Seal the lid of a cast connection box on an industrial robot against metal dust and splashing coolant; the lid comes off for service. The lid is a flat 224 x 170 mm steel plate with 8 mm corner radii, held by four M5 screws at 204 x 150 mm, centred on the plate. The box's machined rim has the same outline, is 5.8 mm wide along its sides and widens to a boss of 9 mm radius round each screw. Connectors in the lid reach into the box, so the middle must stay open. 600 are needed a year.

The joint has to be opened and closed again, so a loose flat gasket suits it better than sealant. It is NBR sheet, 1.5 mm thick, meant to be squeezed to 1.2 mm, a fifth of its thickness. EPDM would not stand up to the coolant: most coolants carry mineral oil, which swells and softens it. At 600 a year it is laser cut, without a die.

The outline follows the lid, so a misplaced gasket shows at once. The opening is 208 x 154 mm. That leaves bands 8 mm wide, which cover the 5.8 mm rim and reach about 2 mm inside it.

The opening's corners have a 30 mm radius. This keeps its edge 9.6 mm from each screw's centre, so the whole boss is covered. The four holes are 5.5 mm and also locate the gasket. The weak place is midway along the 204 mm between screws, where the lid presses least; a splash test must prove it.

The model, in CadQuery:

```python
"""Lid gasket."""

import cadquery as cq

CLEAR = {3: 3.4, 4: 4.5, 5: 5.5, 6: 6.6, 8: 9, 10: 11, 12: 13.5, 16: 17.5, 20: 22}


def grid(xs, ys):
    return [(x, y) for x in xs for y in ys]


BOX_WIDE = 224
BOX_TALL = 170
GASKET = 1.5  # NBR sheet, for the oil in the coolant
LID_BOLTS = grid((-102, 102), (-75, 75))

window = (
    cq.Workplane("XY")
    .box(BOX_WIDE - 16, BOX_TALL - 16, GASKET, centered=(True, True, False))
    .edges("|Z")
    .fillet(30)
)

result = (
    cq.Workplane("XY")
    .box(BOX_WIDE, BOX_TALL, GASKET, centered=(True, True, False))
    .edges("|Z")
    .fillet(8)
    .faces(">Z")
    .workplane(origin=(0, 0, GASKET))
    .pushPoints(LID_BOLTS)
    .hole(CLEAR[5])
    .cut(window)
)
```
